Seal wanted for a small exchangeable socket plate on a robot's connection panel. Customers swap that plate when they change tools, so the seal gets undone and closed again. Positions count from the plate's middle.
- Socket plate: steel, flat, 160 x 150, 4 thick, corners of radius 8.
- Panel behind it: painted steel, flat, with a window of 116 x 108, corners of radius 6, on the same middle.
- Four M4 screws at ±68, ±63 pull the two together.
- Fine dust and hose-down outside, electrical contacts inside; traces of oil from the air line.
- The sockets' bodies pass through the window.
- 500 a year.

Two flat steel faces and only four M4 screws, up to 136 mm apart, call for a thin, soft sheet. Solid NBR 1.5 mm thick would stand the oil from the air line but wouldn't seal. To squeeze it by a fifth, to 1.2 mm, takes about 1 MPa on 11,400 mm², or 11 kN, even if it could slide freely, and dry rubber this wide takes many times that. Such a load would bow the socket plate by over 1 mm between its screws, even if half the plate's width helps to carry it. Its squeeze would be only 0.3 mm, so dust and water would get in midway.

So the sheet is 2 mm soft closed-cell NBR foam, which stands the oil too, with a steel spacer 8 x 4.3 x 1.2 mm round each of the four screws. The spacers stop the plate at 1.2 mm and keep it from rocking on its screws. The foam then presses with some 0.07 MPa, or 0.8 kN in all, which bows the plate by about 0.1 mm of the 0.8 mm squeeze.

The outline follows the socket plate, and the opening follows the window, so the ring is 21 to 22 mm wide all round and nothing hangs into the way of the sockets. The spacers are pushed into 7.5 mm holes inside that ring. The foam grips them, so none drops out when a customer takes the plate off. With the screws they keep the gasket in line with the plate, and at least 8 mm of foam is left on both sides of each spacer.

Knife cutting on a plotter needs no tool, which suits 500 a year, and the contour can come straight from the plate's own drawing. A laser won't do for the foam: NBR foam mostly holds PVC, which gives off acid fumes when it burns.

The part in CadQuery (millimetres):

```python
"""User gasket. It lies on z = 0, and the socket plate's middle is at x = -40, y = 120."""

import cadquery as cq

USER_FOAM_T = 2  # soft closed-cell NBR foam; steel spacers round the screws stop the plate at 1.2
USER_SPACER_D, SPACER_GRIP = 8, 0.5  # the foam's holes are so much smaller than the spacers, and hold them

USER_PLATE_HOLES = [(u, v) for u in (-108, 28) for v in (57, 183)]
USER_WINDOW = (-98, 18, 66, 174, 6)


def oblong(u0, u1, v0, v1, r):
    return (
        cq.Workplane("XY", origin=(u0, v0, 0))
        .box(u1 - u0, v1 - v0, USER_FOAM_T, centered=False)
        .edges("|Z")
        .fillet(r)
    )


holes = (
    cq.Workplane("XY")
    .pushPoints(USER_PLATE_HOLES)
    .circle((USER_SPACER_D - SPACER_GRIP) / 2)
    .extrude(USER_FOAM_T)
)

result = oblong(-120, 40, 45, 195, 8).cut(oblong(*USER_WINDOW)).cut(holes)
```
